Each of a folding drone's four arms must click firmly at its open and folded places and turn freely between them; this small piece under the arm does it, and 240,000 are needed a year. On the hinge's axis, heights in mm from the ground, it sits in a cup of 12.35 bore whose rim is at z 15.7, round a post 7.1 thick, on a wave spring (11.8 outside, 9.4 bore, top at z 14.4) that gives 17 to 20 N and can yield 0.5 more; three slots in the cup, 2.06 wide and reaching out to radius 7.7, lie at 60°, 160° and 270°, and before assembly the spring holds the piece 1.1 above them. The arm's underside, at z 15.8, has notches 0.5 deep with 40° flanks on two tracks, at radii 4.0 to 5.1 and 5.1 to 6.05 on opposite sides, and the motor twists the arm with up to 11 N mm. With the arm open, and again with it folded, an inner notch stands at 0° and an outer one at 180°; these angles and the slots' run anticlockwise, seen from above.

Two ridges do the clicking, one on each track, 0.55 high with 40° flanks to fit the notches. At 17 N and a mean radius of 5.1 they hold 17 x 5.1 x tan 40° = 73 N mm before friction, against 11. Because each has its own radius, neither drops into the other's notch halfway round.

The ridges rub at every fold, so the piece is moulded in acetal. The disc is 12.2 across and 1.3 thick, with a 7.35 bore that clears the post by about 0.1 a side.

Three ears, 2 wide, take the torque into the cup's slots with 0.03 a side. Since the slots are unevenly spaced, the shim goes in one way only. The ears have 0.5 chamfers below and the rim one of 0.2, so they find their places as the spring is pressed down.

A skirt 0.9 deep stiffens the disc and centres the spring.

The part in CadQuery (millimetres):

```python
"""Hinge shim."""

from math import radians, tan
import cadquery as cq

DRAFT = 1
ARM_UNDER = 15.8
CUP_FLOOR = 12.5
CUP_TOP = ARM_UNDER - 0.1
WAVE_BORE = 9.4
WAVE_H = 1.9
SHIM_D = 12.2
SHIM_BORE = 7.35
SHIM_Z = CUP_FLOOR + WAVE_H
SHIM_SKIRT = 0.9
EAR_W = 2
EAR_R = 7.3
EAR_ANGLES = (60, 160, 270)
EAR_LEAD, SHIM_LEAD = 0.5, 0.2  # lead-ins: the free spring holds the shim above its cup until the drone's body is screwed together over the arm
DETENT_W, DETENT_H, DETENT_FLANK, DETENT_TRACKS = 1.8, 0.55, 40, [(4.1, 5), (5.2, 5.95)]


def slope(angle):
    return tan(radians(angle))


def detent(angle):
    """The shim's two ridges. They face each other on two tracks, so that neither drops into the other's notch."""
    ridges = cq.Workplane("XY")
    foot = DETENT_W / 2
    crest = foot - DETENT_H / slope(DETENT_FLANK)
    for (inner, outer), turn in zip(DETENT_TRACKS, (angle, angle + 180)):
        ridge = (
            cq.Workplane("YZ", origin=(inner, 0, CUP_TOP))
            .polyline([(-foot, 0), (foot, 0), (crest, DETENT_H), (-crest, DETENT_H)])
            .close()
            .extrude(outer - inner)
        )
        ridges = ridges.add(ridge.rotate((0, 0, 0), (0, 0, 1), turn))
    return ridges


shim = (
    cq.Workplane("XY", origin=(0, 0, SHIM_Z))
    .circle(SHIM_D / 2)
    .extrude(CUP_TOP - SHIM_Z)
    .edges("<Z")
    .chamfer(SHIM_LEAD)
)

ear = (
    cq.Workplane("XY", origin=(0, 0, SHIM_Z))
    .box(EAR_R, EAR_W, CUP_TOP - SHIM_Z, centered=(False, True, False))
    .edges("|X and <Z")
    .chamfer(EAR_LEAD)
    .edges("|Z and >X")
    .fillet(0.2)
)
for angle in EAR_ANGLES:
    shim = shim.union(ear.rotate((0, 0, 0), (0, 0, 1), angle))

# the skirt stiffens it and centres the spring
skirt_end = cq.Workplane("XY", origin=(0, 0, SHIM_Z - SHIM_SKIRT))
shim = shim.union(skirt_end.circle((WAVE_BORE - 0.3) / 2).extrude(SHIM_SKIRT, taper=-DRAFT))
shim = shim.cut(
    cq.Workplane("XY", origin=(0, 0, SHIM_Z - SHIM_SKIRT))
    .circle(SHIM_BORE / 2)
    .extrude(CUP_TOP - SHIM_Z + SHIM_SKIRT)
)

for ridge in detent(0).vals():
    shim = shim.union(cq.Workplane(obj=ridge))

result = shim
```
